Background: a surgeon opens a rib spreader by cranking its sliding arm along a toothed bar. This part turns in the arm's housing, links handle to bar, and must hold the arm each half turn when the hand lets go.

Depths and heights from the housing's front face:
- Bore 14 mm, mouth chamfered to 15.2 mm, through walls at 0 to 3.5 and 9.5 to 13 mm.
- Bar between the walls, 5.85 mm thick: gaps every 8 mm, 4.3 mm wide and 7 mm deep. Tooth tips, their corners rounded to R1, lie 0.8 mm to one side of the bore's axis.
- A rear disc, 13.92 mm across, fills 9.6 to 13 mm and is joined to this part for good.
- Handle: fork with a 10 mm slot, hinged 13 mm up on a 5 mm pin; the slot ends 7.8 mm from the pin. At rest it points along the bar, 18 degrees away from the blades.
- The arm pushes with 470 N; cranking takes up to 6.2 Nm, sometimes with the handle raised.
- Steam at 134 °C. 1,000 a year.

Two drive pins move the arm one 8 mm gap per half turn. They stand 8.8 mm apart, so past dead centre the arm drops about 0.4 mm until both bear, 19 degrees on. Turning either way from there must first push the arm out, and that holds it.

A raised handle tilts the part and bends the pins across the line that joins them. So they are oblong that way, 4 mm against 3.2, and still pass the 4.3 mm gaps. They reach 0.8 + 4.4 + 1.6 = 6.8 mm into the 7 mm depth. Their R0.75 roots lie inside the front wall, clear of the teeth. With the handle 45 degrees up I estimate about 1,200 MPa there, to be tested, so the part is 420 stainless at 48 HRC, turned and milled from solid.

The journal is 13.92 mm. The 9.8 mm head has a domed top that clears the fork's slot by 0.3 mm. Its cross hole is set for a handle 19 + 18 = 37 degrees off the pins' line. Two 2.8 mm tenons take the disc.

CAD program (FreeCAD, mm):

```python
"""Pinion. Head, flange, front journal and both drive pins in one."""

import FreeCAD as App
import Part
from FreeCAD import Vector

PASSAGE_T = 6
PITCH = 8
EDGE_R = 0.8
BASE_T = 13
WALL = (BASE_T - PASSAGE_T) / 2
BORE_D = 14
JOURNAL_R = 0.5
JOURNAL_PLAY = 0.08
FLANGE_D = 17
FLANGE_T = 3
HINGE_Z, HEAD_H, HEAD_PLAY = 13, 20.5, 0.2
PIN_D, PIN_SPACING, PIN_ROOT_R, REST = 3.2, PITCH + 0.8, 0.75, 19
PIN_FLAT = 0.8  # the pins are oblong across the line that joins them, the way that the raised handle bends them
PINS = [(-PIN_SPACING / 2, 0), (PIN_SPACING / 2, 0)]
DROOP = 18  # at rest the handle points so far away from the blades
JOURNAL_D, JOURNAL_L = BORE_D - JOURNAL_PLAY, WALL - PIN_ROOT_R  # the pins' roots lie inside the wall, clear of the teeth
DISC_T = WALL - 0.1
TENON_D = 2.8
SLOT_W = 10
HEAD_D = SLOT_W - HEAD_PLAY
HINGE_HOLE = 5.1


def quarter_arc(start, centre, end):
    """Quarter circle from start to end."""
    middle = (start - centre) + (end - centre)
    middle.normalize()
    return Part.Arc(start, centre + middle * (start - centre).Length, end).toShape()


# journal, flange and domed head
p = [
    Vector(0, 0, -JOURNAL_L),
    Vector(JOURNAL_D / 2, 0, -JOURNAL_L),
    Vector(JOURNAL_D / 2, 0, -JOURNAL_R),
    Vector(JOURNAL_D / 2 + JOURNAL_R, 0, 0),
    Vector(FLANGE_D / 2, 0, 0),
    Vector(FLANGE_D / 2, 0, FLANGE_T - EDGE_R),
    Vector(FLANGE_D / 2 - EDGE_R, 0, FLANGE_T),
    Vector(HEAD_D / 2 + EDGE_R, 0, FLANGE_T),
    Vector(HEAD_D / 2, 0, FLANGE_T + EDGE_R),
    Vector(HEAD_D / 2, 0, HEAD_H - HEAD_D / 2),
    Vector(0, 0, HEAD_H),
]
profile = Part.Wire([
    Part.makeLine(p[0], p[1]),
    Part.makeLine(p[1], p[2]),
    quarter_arc(p[2], Vector(JOURNAL_D / 2 + JOURNAL_R, 0, -JOURNAL_R), p[3]),
    Part.makeLine(p[3], p[4]),
    Part.makeLine(p[4], p[5]),
    quarter_arc(p[5], Vector(FLANGE_D / 2 - EDGE_R, 0, FLANGE_T - EDGE_R), p[6]),
    Part.makeLine(p[6], p[7]),
    quarter_arc(p[7], Vector(HEAD_D / 2 + EDGE_R, 0, FLANGE_T + EDGE_R), p[8]),
    Part.makeLine(p[8], p[9]),
    quarter_arc(p[9], Vector(0, 0, HEAD_H - HEAD_D / 2), p[10]),
    Part.makeLine(p[10], p[0]),
])
body = Part.Face(profile).revolve(Vector(0, 0, 0), Vector(0, 0, 1), 360)

hinge_hole = Part.makeCylinder(
    HINGE_HOLE / 2, 2 * HEAD_D, Vector(0, -HEAD_D, HINGE_Z), Vector(0, 1, 0)
).rotated(Vector(0, 0, 0), Vector(0, 0, 1), -REST - DROOP)

r, flat = PIN_D / 2, PIN_FLAT / 2
slot = Part.Wire([
    Part.Arc(Vector(r, flat, 0), Vector(0, flat + r, 0), Vector(-r, flat, 0)).toShape(),
    Part.makeLine(Vector(-r, flat, 0), Vector(-r, -flat, 0)),
    Part.Arc(Vector(-r, -flat, 0), Vector(0, -flat - r, 0), Vector(r, -flat, 0)).toShape(),
    Part.makeLine(Vector(r, -flat, 0), Vector(r, flat, 0)),
])
pin = Part.Face(slot).extrude(Vector(0, 0, JOURNAL_L + DISC_T - BASE_T))
pins = [pin.translated(Vector(x, y, -JOURNAL_L)) for x, y in PINS]

tenons = [Part.makeCylinder(TENON_D / 2, DISC_T, Vector(x, y, -BASE_T)) for x, y in PINS]

result = body.cut(hinge_hole).multiFuse(pins).removeSplitter()

# the pins' root edges, inside the journal's rim
reach = (PIN_SPACING + PIN_D) / 2 + 0.2
root_box = App.BoundBox(-reach, -reach, -JOURNAL_L - 0.1, reach, reach, -JOURNAL_L + 0.1)
pin_roots = [e for e in result.Edges if root_box.isInside(e.BoundBox)]

result = result.makeFillet(PIN_ROOT_R, pin_roots).multiFuse(tenons).removeSplitter()
Part.show(result)
```
